- Keeps a leg's piston rod from turning while the ball screw drives it, and carries two round nuts that the limit sensors detect.
- Distances count down from the top of the plate that ties it to the piston rod, 85 mm beside that rod's axis.
- Plate: 12 mm thick, threaded M20 x 1.5. The first round nut, 37 mm long, sits right under it; the 16 mm next to the plate are threaded.
- Two plastic bushes of 20.1 mm bore guide it. With the leg drawn in, they lie between 65 and 212 mm; fully out, 300 mm further down.
- The second round nut fills 526 to 563 mm, with its thread in the lowest 16 mm. A thin nut 10 mm high locks it.
- Load: 34 N m about the piston rod's axis at peak.
- Dusty indoor air, no lubrication.
- 120 a year.

The torque becomes 34 / 0.085 = 400 N across this rod. At full stroke the plate stands 354 mm clear of the bushes. Even if the plate held it like a hinge, the bending would be 400 × 354 / 785 = 180 MPa in a 20 mm bar.

I take ground and hard-chromed bar as sold. It is already straight and smooth enough for plastic bushes, and the chrome resists rust where no oil is allowed. Only the ends need work.

The length is 573 mm, from the plate's top to the end of the lock nut. Each end has 32 mm of M20 x 1.5 thread. The upper one holds the plate and the first nut's 16 mm, and the lower one the second nut and its lock nut. The threads run out without a relief groove, because a groove would be the weakest section just where the rod bends. Chamfers of 1.2 mm start the nuts.

The part in OpenSCAD (millimetres):

```openscad
// Side rod. Its lower end lies on z = 0, and the top of the plate, from which the brief counts down, at z = 573.

$fn = 96;

STROKE = 300;
FOOT_YOKE_L = 100;
HOUSE_H = 125;
HOUSE_TOP = FOOT_YOKE_L + HOUSE_H;
BARREL_L = 600;
BARREL_TOP = HOUSE_TOP + BARREL_L;
HEAD_T = 10;
BUFFER_H = 28;
HEAD_TOP = BARREL_TOP + HEAD_T;
TIE_T = 12;
SIDE_D = 20;
FLAG_L = 37;
THIN_NUT_H = 10;
TIE_Z = HEAD_TOP + BUFFER_H;
GUIDE_L = 160;
GUIDE_Z = BARREL_TOP - GUIDE_L;
WARNING = 12;
SENSORS = [-28, TIE_Z - FLAG_L + WARNING - GUIDE_Z];
FLAG_Z = GUIDE_Z + SENSORS[0] + WARNING - STROKE - FLAG_L;
SIDE_Z = FLAG_Z - THIN_NUT_H;
SIDE_L = TIE_Z + TIE_T - SIDE_Z;
CHAMFER = 1.2;

// A turned rod with both ends chamfered.
module bevelled_rod(d, l, c) {
    rotate_extrude()
        polygon([
            [0, 0],
            [d / 2 - c, 0],
            [d / 2, c],
            [d / 2, l - c],
            [d / 2 - c, l],
            [0, l]
        ]);
}

bevelled_rod(SIDE_D, SIDE_L, CHAMFER);  // both threads run out, with no relief groove
```
